In a robotic mower's dry chassis, a 380 g battery pack 70 mm wide, 96 mm long and 24 mm high stands in a shallow cradle, and this part must keep it down when the mower is turned over or jolted at 10 g, which makes 37 N. Measured from the centre of the pack's underside, four bosses piloted for 4.2 mm thread-forming screws end 15 mm up, 44 mm to each side, two of them 26 mm ahead and two 14 mm behind; a 50 x 40 x 3 mm foam pad on the pack should be squeezed to 2 mm, the pack's lead leaves its top 38 mm ahead of the centre, and other leads cross 40 mm up. We need 60,000 a year.

The job is a bridge over the pack that lands on four bosses. I mould it in PP-GF30 as a hat section with 3 mm walls and open ends, so a plain two-plate mould makes it.

The roof's inside lies 26 mm above the pack's underside, which squeezes the pad to 2 mm. The sides clear the pack by 0.3 mm at the top. The bridge is 54 mm long and ends 33 mm ahead of the centre, short of the lead.

Taken as a flat beam over the 88 mm between screws, 37 N gives 37 x 88 / 4 = 814 Nmm. On a section 54 mm wide and 3 mm thick that is 10 MPa. Strength is no problem, but a flat roof would bow and let the pad relax, so three ribs 5 mm high run across it. They end 34 mm up, under the leads. The feet have 4.6 mm clearance holes.

The model, in FreeCAD:

```python
"""Battery holder, drawn in the mower's place: x to its left, y to its tail, z up from the ground. The centre of the pack's underside is at (0, -42, 65)."""

import FreeCAD as App
import Part
from FreeCAD import Vector

DRAFT = 0.0175  # 1 degree, as a slope
WALL = 3
CHASSIS_WALL = 4
BIG_CLEAR = 4.6
FRONT_FLOOR = 61
BATTERY = (70, 96, 24)
HOLDER_SEAT = 80
BATTERY_SCREWS = [(44, -68), (44, -28)]
PAD_SQUEEZED = 2


def whole(half):
    """A symmetric outline from its left half."""
    return half + [(-x, z) for x, z in reversed(half)]


def pairs(places):
    """Places on the left, and their mirror images."""
    return [(side * x, y) for x, y in places for side in (1, -1)]


def oblong(x0, y0, x1, y1, radius, z):
    """A level rectangular wire with rounded corners."""
    corners = [
        (x0 + radius, y0 + radius, 180),
        (x1 - radius, y0 + radius, 270),
        (x1 - radius, y1 - radius, 0),
        (x0 + radius, y1 - radius, 90),
    ]
    arcs = [Part.makeCircle(radius, Vector(x, y, z), Vector(0, 0, 1), start, start + 90) for x, y, start in corners]
    edges = []
    for arc, following in zip(arcs, arcs[1:] + arcs[:1]):
        edges += [arc, Part.makeLine(arc.Vertexes[-1].Point, following.Vertexes[0].Point)]
    return Part.Wire(edges)


BATTERY_LOW = FRONT_FLOOR + CHASSIS_WALL
BATTERY_TOP = BATTERY_LOW + BATTERY[2]


def battery_hood(depth):
    """The hood's line in x and z, at a depth below its outer skin."""
    x, top = BATTERY[0] / 2 + 0.3, BATTERY_TOP + PAD_SQUEEZED
    return whole([
        (80, HOLDER_SEAT + WALL - depth),
        (x + WALL + 0.4 - depth, HOLDER_SEAT + WALL - depth),
        (x + WALL - depth, top + WALL - depth),
    ])


(x, front), (_, back) = BATTERY_SCREWS
top = BATTERY_TOP + PAD_SQUEEZED + WALL

# Hood
points = [Vector(px, 0, pz) for px, pz in battery_hood(0) + battery_hood(WALL)[::-1]]
hood = Part.Face(Part.makePolygon(points + points[:1])).extrude(Vector(0, -100, 0))

# Drafted outer walls
inset = DRAFT * (top + 1 - HOLDER_SEAT)
walls = Part.makeLoft([
    oblong(-x - 6, front - 7, x + 6, back + 7, 4, HOLDER_SEAT),
    oblong(-x - 6 + inset, front - 7 + inset, x + 6 - inset, back + 7 - inset, 4 - inset, top + 1),
], True, True)
holder = hood.common(walls)

# Drafted ribs: the wedge narrows along y, then is turned upright
inset = DRAFT * 6
rib = Part.makeWedge(-35, top - 1, -1, -1 + inset, -35 + inset, 35, top + 5, 1, 1 - inset, 35 - inset)
rib.rotate(Vector(0, 0, 0), Vector(1, 0, 0), 90)
ribs = [rib.translated(Vector(0, y, 0)) for y in (front - 3, (front + back) / 2, back + 3)]
holder = holder.multiFuse(ribs).removeSplitter()

# Screw holes
holes = [Part.makeCylinder(BIG_CLEAR / 2, WALL, Vector(px, py, HOLDER_SEAT)) for px, py in pairs(BATTERY_SCREWS)]
holder = holder.cut(holes)

result = holder
Part.show(result)
```
